- Straight member of a folding laptop stand's legs, joining two joint heads. Six per stand, 600,000 a year.
- Datum: midpoint between the two pivots, which are 210 mm apart; the member's middle plane.
- Each head is 39 mm wide and 13.7 mm thick, and its shoulder stands 20 mm from its pivot. From there a plastic tang reaches 32 mm toward the middle. The tang is 34.6 × 10.9 mm, with crush ribs that bring it to 35.3 × 11.6 mm.
- Each tang has a window 9 mm wide, from 0.6 to 16.7 mm past the shoulder, open to both faces.
- Neighbouring members swing past in planes 14.5 mm apart.
- Load: 16 N·m in the plane of swing, and pulls along the length when the stand is lifted by its legs.
- Seen and handled; indoor use.

Every member is alike and straight, and at 600,000 a year a sawn extrusion is the cheapest way to a closed section. I use aluminium 6063-T6, powder coated.

The tube is 38 × 13.5 mm, nearly flush with the heads, and leaves 1 mm to the next plane. Walls are 1.5 mm at the edges and 1.1 mm on the faces. Bending is low: 16,000 N·mm / 1,040 mm³ = 15 MPa. The section follows the heads and not strength.

Its length is 170 mm, shoulder to shoulder. The 35 × 11.3 mm bore squeezes the crush ribs by 0.15 mm a side, which takes up the extrusion's tolerance.

A press fit alone could creep out under pull. So a tab 8 mm wide near each end of one face is lanced 1.8 mm down into the tang's window after fitting. The tab's tip points to the middle of the link and catches the window's end. Five shallow flutes run along each edge.

The model, in CadQuery:

```python
"""Link. A tab near each end of the -Z face is lanced into the tang's window."""

import cadquery as cq

PITCH = 210  # pivot to pivot
SHOULDER = 20
LINK_L, LINK_W, LINK_T, LINK_R = PITCH - 2 * SHOULDER, 38, 13.5, 2
BORE_W, BORE_T, BORE_R = 35, 11.3, 1
FLUTES, FLUTE_PITCH, FLUTE_R = 5, 1.8, 0.4
TAB_END, TAB_L, TAB_W, TAB_SINK, TAB_SLIT = 16.5, 4.5, 8, 1.8, 0.2


def link_section():
    """Flat tube with fluted edges, in the plane across the link."""
    bore = cq.Sketch().rect(BORE_W, BORE_T).vertices().fillet(BORE_R).reset()
    return (
        cq.Sketch()
        .rect(LINK_W, LINK_T)
        .vertices()
        .fillet(LINK_R)
        .reset()
        .face(bore, mode="s")
        .rarray(LINK_W + FLUTE_R / 2, FLUTE_PITCH, 2, FLUTES)
        .circle(FLUTE_R, mode="s")
        .reset()
    )


staked = True

tip = LINK_L / 2 - TAB_END
root, outside, inside = tip + TAB_L, -LINK_T / 2, -BORE_T / 2

link = cq.Workplane("YZ").placeSketch(link_section()).extrude(LINK_L / 2, both=True)

if staked:
    window_x = (tip + root - TAB_SLIT) / 2
    windows = (
        cq.Workplane("XY")
        .pushPoints([(-window_x, 0), (window_x, 0)])
        .rect(TAB_L + TAB_SLIT, TAB_W + 2 * TAB_SLIT)
        .extrude(-LINK_T)
    )
    tab = (
        cq.Workplane("XZ")
        .polyline([(root, outside), (root, inside), (tip, inside + TAB_SINK), (tip, outside + TAB_SINK)])
        .close()
        .extrude(TAB_W / 2, both=True)
    )
    link = link.cut(windows).union(tab).union(tab.mirror("YZ"))

result = link
```
